A screw-driven scissor lift raises a crawler's camera. This part passes the screw's pull to the lower front ends of the scissor's arms.

Datum: the arms' pin axis, which crosses the screw's axis; x forward, z up.
- Screw: Tr10, along x. Its bought plastic nut has a 14 mm barrel 16 mm long, and ahead of it a flange 30 x 15 x 4 mm.
- Pins: one M8 stud to each side, each shouldered against this part. The arms' bushes face each other 49.2 mm apart.
- The nut may not turn or work loose.
- Pull when lifting: 560 N towards the rear. When the crawler is carried by its platform, 1,500 N acts between nut and part the other way.
- A 6 x 3 mm magnet faces down, for switches under the lid.
- Room: x -11.7 to +20.7, z -20 to +9.
- Wet, gritty; 60 a year.

The nut is plastic, so I don't want 1,500 N hanging on screws through its flange. I let the flange into a slot and back it on both faces.

The body is an aluminium block, 27.5 x 49 x 24 mm, milled and anodised. The slot is 4.1 mm wide for the 4 mm flange and open at the top, so the nut drops in. The slot's floor lies 0.1 mm under the flange and stops it from turning. The wall behind takes the lifting pull. The 7 mm wall in front takes the carrying load, about 5 MPa on the flange. The screw passes that wall through a 10.5 mm hole, and once it is in, the nut can't rise out.

A channel 14.2 mm wide takes the barrel. The M8 threads run in from each side until they open into it. The 49 mm width leaves 0.1 mm to each arm bush. A blind hole underneath holds the magnet.

CAD program (build123d, mm):

```python
"""Crosshead."""

from typing import NamedTuple
from build123d import *

X, Y, Z = Vector(1, 0, 0), Vector(0, 1, 0), Vector(0, 0, 1)
BOTH = (-1, 1)
COARSE = {2: 0.4, 2.5: 0.45, 3: 0.5, 4: 0.7, 5: 0.8, 6: 1, 8: 1.25}


class Bore(NamedTuple):
    """A hole from its mouth, or from the seat of its screw's head."""
    at: tuple
    way: Vector
    d: float
    depth: float
    kind: str = "drill"  # drill, ream, tap, or seat: flat-bottomed and fine-bored
    through: bool = True
    well: tuple = None  # counterbore above the seat: diameter, height
    sink: float = 0  # diameter of the countersink or lead-in
    pitch: float = 0

    @property
    def core(self):
        return round({"tap": self.d - self.pitch, "ream": round(self.d - 0.2, 1)}.get(self.kind, self.d) + 0.001, 2 if self.d < 3 else 1)

    @property
    def drilled(self):
        return self.depth + {"tap": 2 * self.pitch, "ream": 0.6}.get(self.kind, 0) * (not self.through)


def tapped(spots, way, d, depth, through=False, pitch=0, well=None):
    return [Bore(at, way, d, depth, "tap", through, well, 0, pitch or COARSE[d]) for at in spots]


CROSS_HALF = 18.7
RING_L = 5.8
CROSSHEAD_Y = CROSS_HALF + RING_L
CROSSHEAD_X, CROSSHEAD_Z = (-10, 17.5), (-16, 8)
NUT_D = 14
NUT_FLANGE = (30, 15, 4)
NUT_X, NUT_PLAY = 6.4, 0.1
NUT_SLOT, NUT_FLOOR = (NUT_X, NUT_X + NUT_FLANGE[2] + NUT_PLAY), -NUT_FLANGE[1] / 2 - NUT_PLAY
CROSSHEAD_HOLES = [Bore((CROSSHEAD_X[1], 0, 0), -X, 10.5, CROSSHEAD_X[1] - NUT_SLOT[1]),
                   Bore((0, 0, CROSSHEAD_Z[0]), Z, 6.1, 3, through=False),
                   *[h for s in BOTH for h in tapped([(0, s * CROSSHEAD_Y, 0)], -s * Y, 8, 19, True)]]


def block(xs, ys, zs, mode=Mode.ADD):
    """A box between limits; one number stands for plus and minus that much."""
    spans = [v if isinstance(v, tuple) else (-v, v) for v in (xs, ys, zs)]
    with Locations(tuple(sum(v) / 2 for v in spans)):
        Box(*(abs(v[1] - v[0]) for v in spans), mode=mode)


def pocket(plane, xs, half, radius, depth):
    with BuildSketch(plane, mode=Mode.PRIVATE) as sketch:
        with Locations((sum(xs) / 2, 0)):
            RectangleRounded(xs[1] - xs[0], 2 * half, radius)
    extrude(sketch.sketch, amount=depth, mode=Mode.SUBTRACT)


def drill(holes):
    cutters = []
    for h in holes:
        section = [(0, -h.well[1]), (h.well[0], -h.well[1]), (h.well[0], 0)] if h.well else [(0, 0)]
        section += [(h.sink, 0), (h.d, (h.sink - h.d) / 2)] if h.sink else [(h.d, 0)]
        section += [(h.d, h.depth)] + [(h.core, h.depth), (h.core, h.drilled)] * (h.drilled > h.depth)
        section += [(0, h.drilled + 0.3 * h.core * (not h.through and h.kind != "seat"))]
        half = Face(Wire.make_polygon([(d / 2, 0, z) for d, z in section]))
        cutters.append(Plane(h.at, z_dir=h.way) * Solid.revolve(half, 360, Axis.Z))
    add(cutters, mode=Mode.SUBTRACT)


with BuildPart() as crosshead:
    block(CROSSHEAD_X, CROSSHEAD_Y, CROSSHEAD_Z)
    pocket(Plane.XY.offset(NUT_FLOOR), NUT_SLOT, NUT_FLANGE[0] / 2 + 2, 2, CROSSHEAD_Z[1] - NUT_FLOOR)
    block((CROSSHEAD_X[0], NUT_X), NUT_D / 2 + NUT_PLAY, (NUT_FLOOR, CROSSHEAD_Z[1]), Mode.SUBTRACT)
    drill(CROSSHEAD_HOLES)

result = crosshead.part
```
